An arc in a breaker is put out by driving it into a stack of eleven metal plates, which cut it into short arcs in series. Design the plate.

Datum: the centre of the plate.
- Two insulating side supports, 1 thick, have their inner faces 5.7 to either side. Each has slots 0.85 x 3.1, centred 4 above and 4 below the middle.
- The housing's walls are 7.25 to either side.
- Height available: 16.3.
- Plates stand 1.7 apart, centre to centre, and must not touch.
- The arc arrives from below, near the middle, and must be drawn in.
- The stack must hold together as a unit before it goes into the housing.
- Short, very hot arcs; otherwise dry indoor air.
- 6,600,000 a year.

The plate has to attract the arc, so it is magnetic: mild steel DC01, blanked from strip and nickel plated against rust. At 0.8 thick it leaves 0.9 mm of air to the next one.

The body is 11.4 wide, to fit between the supports, and 16 high. A notch in the lower edge narrows from 7.4 to 1.6 wide and runs up to mid-height. Steel on both sides of the arc pulls it up into the notch and on into the plate.

Two tabs a side, 3 high, go through the supports' slots. They are blanked to 7.25 from the middle; their ends are then spread to 3.8 high, which locks them behind the 3.1 slots, and finish at 7.15, clear of the wall. Staking joins the whole stack without extra parts. The outline is the same left and right, so a plate can't go in the wrong way round sideways. Upside down, though, plate and stack fit just as well, and the notch then faces away from the arc. So the staking fixture has a rail 1.2 wide and 6 high that stands in the notches, 0.2 clear on either side: a plate that is upside down rides up on it, and its tabs miss the slots. The staked stacks slide to the housing along a track with the same rail, under a roof 16.3 above the track's floor. A stack that has been turned over would stand 22 high on the rail, and can't enter. The placing tool takes each stack from the track's end and puts it into the housing the same way up.

CAD program (build123d, mm):

```python
"""Splitter plate."""

from build123d import *

PITCH = 17.5
WALL = 1.5
SIDE = PITCH / 2
ROOM = SIDE - WALL  # half the width inside
SPLITTER_T = 0.8
SPLITTER_H = 16
SUPPORT_X = 5.7
SUPPORT_T = 1
TAB_Z, TAB_H, TAB_END, TAB_BLANK = 4, 3, ROOM - 0.1, ROOM


def pad(points, start, end, draft=0, mode=Mode.ADD, plane=Plane.YZ):
    """Feature: an outline of corners (u, v) or (u, v, radius) in the given plane, extruded from start to end. In XZ, u is x and v is z."""
    base = Plane(plane.offset(start).origin, z_dir=plane.z_dir * (end - start))
    with BuildSketch(plane.offset(start)) as sketch:
        Polygon(*[p[:2] for p in points], align=None)
        for u, v, r in (p for p in points if len(p) > 2 and p[2]):
            fillet(sketch.vertices().sort_by_distance((u, v, 0))[0], r)
    prism = extrude(sketch.sketch, abs(end - start), base.z_dir, mode=Mode.PRIVATE).solid()
    add(prism.draft(prism.faces().filter_by(base, reverse=True), base, draft) if draft else prism, mode=mode)


def splitter_outline(tab_end):
    x, z = SUPPORT_X, SPLITTER_H / 2
    tabs = [p for at in (-TAB_Z, TAB_Z) for p in ((x, at - TAB_H / 2), (tab_end, at - TAB_H / 2), (tab_end, at + TAB_H / 2), (x, at + TAB_H / 2))]
    # The notch also takes the rail of staking fixture and track, 1.2 wide and 6 high, which keeps plate and stack the right way up
    half = [(0.8, 0, 0.6), (0.8, -3), (3.7, -z, 0.4), (x, -z, 0.4), *tabs, (x, z, 0.4)]
    return half + [(-p[0], *p[1:]) for p in half[::-1]]


staked = True

with BuildPart() as plate:
    pad(splitter_outline(TAB_END if staked else TAB_BLANK), -SPLITTER_T / 2, SPLITTER_T / 2, plane=Plane.XZ)
    if staked:  # the tabs' ends are spread over the supports
        with BuildSketch(Plane.XZ):
            with GridLocations(TAB_END + SUPPORT_X + SUPPORT_T, 2 * TAB_Z, 2, 2):
                Rectangle(TAB_END - SUPPORT_X - SUPPORT_T, TAB_H + 0.8)
        extrude(amount=SPLITTER_T / 2, both=True)

result = plate.part
```
